A gear motor drives each track of a small robot through one pair of spur gears, and we need the small gear. Its partner has 60 teeth of module 1.5, 20 degree pressure angle, at 69 mm centres. From the shoulder on the motor's shaft, the partner's 12 mm face runs from 1 to 13 mm. Beyond the shoulder the shaft is 12 mm in diameter and 11.7 mm long, with a 4 mm key, and has an M4 thread in its end for a screw and a 16 mm washer. The gear turns at 225 rpm in grease and sees at most about 10 N m, when the motor's brake is forced to slip. It lies in a 54 mm bore, with the hull's plate 16 mm from the shoulder. Two go in each robot, 120 a year.

Centres of 69 mm at module 1.5 make 92 teeth in all, so this gear has 32. It is 14 mm wide and stands 1 mm past its partner on both sides, so small errors along the shaft don't shorten the contact.

At 10 N m the tooth force is 10 / 0.024 = 417 N, about 65 MPa at the root. Strength is easy; wear over years in the same grease is the reason for hobbed and case-hardened 16MnCr5. The bore is ground after hardening, to true it again.

The outer face is dished 2 mm deep and 39 mm across. The washer then clamps a 12 mm hub, just longer than the shaft's 11.7 mm, and the screw's head stays short of the hull. Six 9 mm holes lighten the web and keep clear of the keyway. The dish has a 1 mm corner radius, because a sharp corner could crack in the quench.

CAD program (CadQuery, mm):

```python
"""Pinion."""

import math
import cadquery as cq

LEAD = 0.5  # lead-in chamfer
MODULE = 1.5
PINION_TEETH = 32
BACKLASH = 0.12
PINION_W = 14
PINION_BORE = 12
PINION_DISH_D = 39
PINION_DISH = 2
PINION_LIGHT_D = 9
PINION_LIGHT_CIRCLE = 27
QUENCH_R = 1  # inside corners of the hardened gears


def polar(r, degrees):
    return r * math.cos(math.radians(degrees)), r * math.sin(math.radians(degrees))


KEY_DEPTHS = {4: (2.5, 1.8), 5: (3.0, 2.3), 6: (3.5, 2.8)}  # DIN 6885: in the shaft, in the hub


def keyway(bore, w):
    """A hub's keyway on +x."""
    reach = bore / 2 + KEY_DEPTHS[w][1]
    return cq.Workplane("XY").center(reach / 2, 0).rect(reach, w)


def involute(teeth, module, backlash):
    """Outline of a 20 degree involute wheel, with a tooth on +x."""
    r, pressure = module * teeth / 2, math.radians(20)
    base, root, tip = r * math.cos(pressure), r - 1.25 * module, r + module
    thick = math.pi * module / 2 - backlash

    def half(at):
        a = math.acos(min(base / at, 1))
        return math.degrees(thick / r / 2 + math.tan(pressure) - pressure - math.tan(a) + a)

    radii, step = [root + (tip - root) * f for f in (0, 0.45, 1)], 360 / teeth
    outline = cq.Workplane("XY").moveTo(*polar(root, -half(root)))
    for k in range(teeth):
        rise, fall = ([polar(at, k * step + way * half(at)) for at in radii] for way in (-1, 1))
        outline = (
            outline.threePointArc(rise[1], rise[2])
            .threePointArc(polar(tip, k * step), fall[2])
            .threePointArc(fall[1], fall[0])
            .threePointArc(polar(root, (k + 0.5) * step), polar(root, (k + 1) * step - half(root)))
        )
    return outline.close()


floor = PINION_W - PINION_DISH

# bore and dish, turned in one
turned = (
    cq.Workplane("XZ")
    .lineTo(PINION_BORE / 2 + LEAD, 0)
    .lineTo(PINION_BORE / 2, LEAD)
    .lineTo(PINION_BORE / 2, floor)
    .lineTo(PINION_DISH_D / 2 - QUENCH_R, floor)
    .tangentArcPoint((QUENCH_R, QUENCH_R))
    .lineTo(PINION_DISH_D / 2, PINION_W)
    .lineTo(0, PINION_W)
    .close()
    .revolve(360, (0, 0, 0), (0, 1, 0))
)

lights = (
    cq.Workplane("XY")
    .polarArray(PINION_LIGHT_CIRCLE / 2, 30, 360, 6)
    .circle(PINION_LIGHT_D / 2)
    .extrude(PINION_W)
)

result = (
    involute(PINION_TEETH, MODULE, BACKLASH)
    .extrude(PINION_W)
    .cut(turned)
    .cut(keyway(PINION_BORE, 4).extrude(PINION_W))
    .cut(lights)
)
```
